Design the turning shell of a hub motor for a delivery robot's driven wheels. Positions are along the axle from the tyre's middle, outward positive.

- Tyre: bore 135, 45 wide, bonded on.
- Magnet ring: 119.94 outside, from -13 to 13, bonded in.
- Windings reach out to 16.5. The fixed axle ends at 22.
- Outer bearing 6001: 28 outside, from 14 to 22. Its outer ring turns with the hub and is pushed outward by a spring washer.
- A cover closes the inner side at -22.5, with a spigot of 119.96 diameter, 2 long, and six M3 screws on a 63.75 radius.
- Nothing may stand further out than 29, nor than 25.5 where it is more than 24 from the axle's centre line: the base plate's edge passes there.
- Loads: 540 N at the tyre in a shock, 12 N m peak torque.
- Carpet dust and wet floors must stay out. 4,000 a year.

A closed cup with one open side keeps dirt out and lets magnets and bearing go in from the same end. At 4,000 a year it is gravity die cast in A356. Both bores are then turned in one chucking, because the air gap depends on bearing and magnets running true to each other.

The rim is 135 mm outside and 120 mm inside. Its 7.5 mm wall leaves 2.25 mm each side of the six M3 threads, which are 8 mm deep. The 120 mm bore steps in at 13, which stops the magnet ring, and also takes the cover's spigot. The joint with the cover has a screw only every 64 mm, so as bare metal it would let water creep in. A 1 mm bead of silicone sealant therefore goes all round the rim's open face, between the bore and the screws, so that water which gets in under a screw's head is stopped too. The cover is screwed down while the bead is wet, and still seats on metal. The silicone is a neutral-curing one, because the acid that the common kind gives off corrodes the windings' copper.

The end wall is 4 mm thick and starts at 18.5, 2 mm clear of the windings. The bearing's seat is 27.98 mm, a press fit for a turning outer ring, with a shoulder at 22 against the washer's push. Beyond it a blind pocket clears the axle's end by 1.5 mm. A low boss, out to 26.5, keeps 3 mm of metal over that pocket.

CAD program (CadQuery, mm):

```python
"""Hub. A bead of neutral-curing silicone on its open face, inside the screws, seals the cover."""

import cadquery as cq

TYRE_W = 45
HUB_D = 135
MAGNET_D = 120
STACK = 26
HUB_BOLT_R = 63.75
HUB_BOLTS = 6
OUTER_BEARING, OUTER_BEARING_AT = (12, 17.1, 28, 8), 14  # 6001
HUB_SEAT = OUTER_BEARING[2] - 0.02
HUB_THREAD = 8


def turned(points):
    """A body of revolution about z from (radius, z) corners; a third number rounds the corner."""
    corners = [p[:2] for p in points]
    section = cq.Sketch().polygon([*corners, corners[0]])
    for x, z, r in [p for p in points if len(p) == 3]:
        section = section.reset().vertices(cq.selectors.NearestToPointSelector((x, z, 0))).fillet(r)
    return cq.Workplane("XZ").placeSketch(section.reset()).revolve(360, (0, 0, 0), (0, 1, 0))


RIM = TYRE_W / 2
AXLE_TIP = OUTER_BEARING_AT + OUTER_BEARING[3]
HUB_OUTSIDE = [(HUB_D / 2, RIM), (22, RIM, 3), (18, RIM + 4, 3), (0, RIM + 4)]
HUB_POCKET = [(0, AXLE_TIP + 1.5), (11.8, AXLE_TIP + 1.5, 1.5), (12, AXLE_TIP)]
HUB_INSIDE = [(19, OUTER_BEARING_AT), (20, RIM - 4, 2), (56, RIM - 4, 2), (57, STACK / 2)]

seat = HUB_SEAT / 2
hub = turned([(HUB_D / 2, -RIM), *HUB_OUTSIDE, *HUB_POCKET, (seat, AXLE_TIP),
              (seat, OUTER_BEARING_AT + 0.5), (seat + 0.5, OUTER_BEARING_AT), *HUB_INSIDE, (MAGNET_D / 2, STACK / 2), (MAGNET_D / 2, 0.5 - RIM),
              (MAGNET_D / 2 + 0.5, -RIM)])

bolts = cq.Workplane("XY", origin=(0, 0, -RIM)).polarArray(HUB_BOLT_R, 0, 360, HUB_BOLTS)
hub = hub.cut(bolts.circle(3 / 2).extrude(HUB_THREAD))
hub = hub.cut(bolts.circle(2.5 / 2).extrude(HUB_THREAD + 1.5))

result = hub
```
